- Sliding blade that sweeps gas through the second stage of a rotary vane vacuum pump.
- Rotor: 71.86 mm diameter, with one slot 8.5 mm wide right across it. Two identical blades share the slot, heel to heel.
- Chamber: 90 mm iron bore, centred 9 mm off the rotor's axis, 25 mm long between flat iron plates. The tip must stay on the wall all round, so each blade slides 18 mm.
- Two springs, 4.6 mm outside and at most 38 mm long in use, push the blades apart. They stand 6.5 and 18.5 mm from one plate, each round a loose pin of 3 × 32 mm.
- Speed 1,440 rpm, for weeks without a stop.
- Pressure across the blade: at most 1.4 bar.
- Mineral oil and water vapour, up to 65 °C.
- 6,000 a year.

Spin presses the blade on the wall, so a lighter blade wears less. In phenolic laminate it weighs about 10 g and presses with 0.010 × 0.035 × 151² = 8 N at full reach. Steel would press nearly six times as hard. The blade is milled from sheet.

It is 8.4 mm thick, 0.1 mm less than the slot, and 24.84 mm long, so it slides freely and oil closes the gaps. At 38 mm deep it still has 20 mm in the slot when 18 mm stands out. There 1.4 bar gives 0.14 × 18 × 24.84 = 63 N, and 63 × 9 / 292 = 1.9 MPa in bending at the slot's mouth.

The tip has a 12 mm radius. Because the rotor is off centre, the line of contact swings up to 16° to each side; the arc covers 20°, so no edge scrapes.

Two holes, 5 mm wide and 12 mm deep, guide the springs. They lie evenly about the middle, so the blade can go in either way round.

CAD program (build123d, mm):

```python
"""LV blade."""

from build123d import *

Y = Vector(0, 1, 0)
PLAY = 0.05
BLADE_PLAY = 0.08
LV_L = 25
SLOT_W = 8.5
BLADE_H = 38
BLADE_TIP_R = 12
SPRING_HOLE_D = 5
SPRING_HOLE_L = 12
LV_SPRINGS = (6.5, 18.5)


def cut(*solids):
    add(list(solids), mode=Mode.SUBTRACT)


def holes(mouths, out, d, depth):
    cut(*[Solid.make_cylinder(d / 2, depth, Plane(mouth, z_dir=-out)) for mouth in mouths])


length = LV_L
springs = LV_SPRINGS

with BuildPart() as part:
    with BuildSketch(Plane.XY.offset(BLADE_PLAY)):
        with Locations((0, BLADE_H - BLADE_TIP_R)):
            Circle(BLADE_TIP_R)
        Rectangle(SLOT_W, BLADE_H - BLADE_TIP_R, align=(Align.CENTER, Align.MIN))
        Rectangle(SLOT_W - 2 * PLAY, 3 * BLADE_H, mode=Mode.INTERSECT)
    extrude(amount=length - 2 * BLADE_PLAY)
    holes([(0, 0, z) for z in springs], -Y, SPRING_HOLE_D, SPRING_HOLE_L)

result = part.part
```
